The raised roof of a field vehicle's aluminium hood needs its rear face. It closes the roof between deck, roof top and two side sheets, and must be watertight.

Inner-face sizes, from the middle of the lower edge on the deck:
- The side sheets' ends rise 57 mm upright at 608 mm to each side.
- From there they lean in to 513 mm to each side, 163 mm up and 140 mm forward, where the roof top begins.
- A drain pipe of 16 mm outside diameter comes through level, 332 mm left of the middle seen from outside, with its axis 30.5 mm up. It is joined tight to this face.
- The neighbouring sheets are 2 mm 5052, joined for good.
- Sun, rain and vibration.
- 20 a year.

The sheets round it are 2 mm 5052 and the joints must be tight, so this face is the same sheet, welded all round. Equal thickness lets the seams melt evenly and be ground flush.

The upright and the sloping part are one piece with a single fold of about 53 degrees. Two separate sheets would add a seam more than 1.2 m long across the weather side. The inner bend radius is 2 mm, equal to the thickness, which this alloy takes in the H32 temper.

The sloping part narrows toward the top to meet the side sheets edge to edge, which leaves an open outer corner for the weld to fill. The drain hole is 16.2 mm, so the pipe slides in with 0.1 mm all round and can be welded without filling a gap. It is cut with the outline on the laser.

The model, in OpenSCAD:

```openscad
// Roof back. Its outside faces -Y and z points up; the middle of the inner face's lower edge, on the deck, lies at (0, -648, 1630).

$fn = 96;

SKIN = 2;
DECK = 1630;
ROOF = [[608, 648, DECK], [608, 648, 1687], [513, 508, 1793]];  // inner face: half width, half length, height
TROUGH = [110, 505, 56, 1654];  // the conduit's trough in the roof: from x, to x, width, floor
DRAIN = [16, 1.5];  // its drain pipe and that pipe's wall
TOP_BOX_X = 332;
SEAM = 0.1;  // the gap between pieces that are welded
DRAIN_AT = [TOP_BOX_X, TROUGH[3] + DRAIN[0] / 2 - DRAIN[1]];  // x and z: its bore is level with the trough's floor
eps = 0.01;

// Sheet metal: an upright flange, a bend and a sloping face that narrows upwards.
module roof_end() {
    radius = SKIN;  // inside the bend
    eave = ROOF[1];
    top = ROOF[2];
    run = eave[1] - top[1];
    rise = top[2] - eave[2];
    slope = norm([run, rise]);
    pitch = atan2(rise, run);
    setback = radius * tan((90 - pitch) / 2);  // from the sharp corner to either end of the bend
    bend_x = eave[0] - (eave[0] - top[0]) * setback / slope;

    // upright flange
    translate([-eave[0], -eave[1] - SKIN, DECK])
        cube([2 * eave[0], SKIN, eave[2] - setback - DECK]);

    // bend, run a little into both faces
    steps = 24;
    arc = [for (i = [0:steps]) 180 - (90 - pitch) * i / steps];
    down = [0, -eps];
    up = eps * [cos(pitch), sin(pitch)];
    outer = [for (a = arc) (radius + SKIN) * [cos(a), sin(a)]];
    inner = [for (i = [steps:-1:0]) radius * [cos(arc[i]), sin(arc[i])]];
    translate([0, -eave[1] + radius, eave[2] - setback])
        rotate([90, 0, 90])
            linear_extrude(2 * bend_x, center = true)
                polygon(concat(
                    [outer[0] + down], outer, [outer[steps] + up],
                    [inner[0] + up], inner, [inner[steps] + down]
                ));

    // sloping face
    translate([0, -eave[1], eave[2]])
        rotate([pitch, 0, 0])
            linear_extrude(SKIN)
                polygon([
                    [-bend_x, setback], [bend_x, setback],
                    [top[0], slope], [-top[0], slope]
                ]);
}

difference() {
    roof_end();
    // for the drain pipe, left of the middle seen from outside
    translate([-DRAIN_AT[0], -ROOF[0][1] + eps, DRAIN_AT[1]])
        rotate([90, 0, 0])
            cylinder(d = DRAIN[0] + 2 * SEAM, h = SKIN + 2 * eps);
}
```
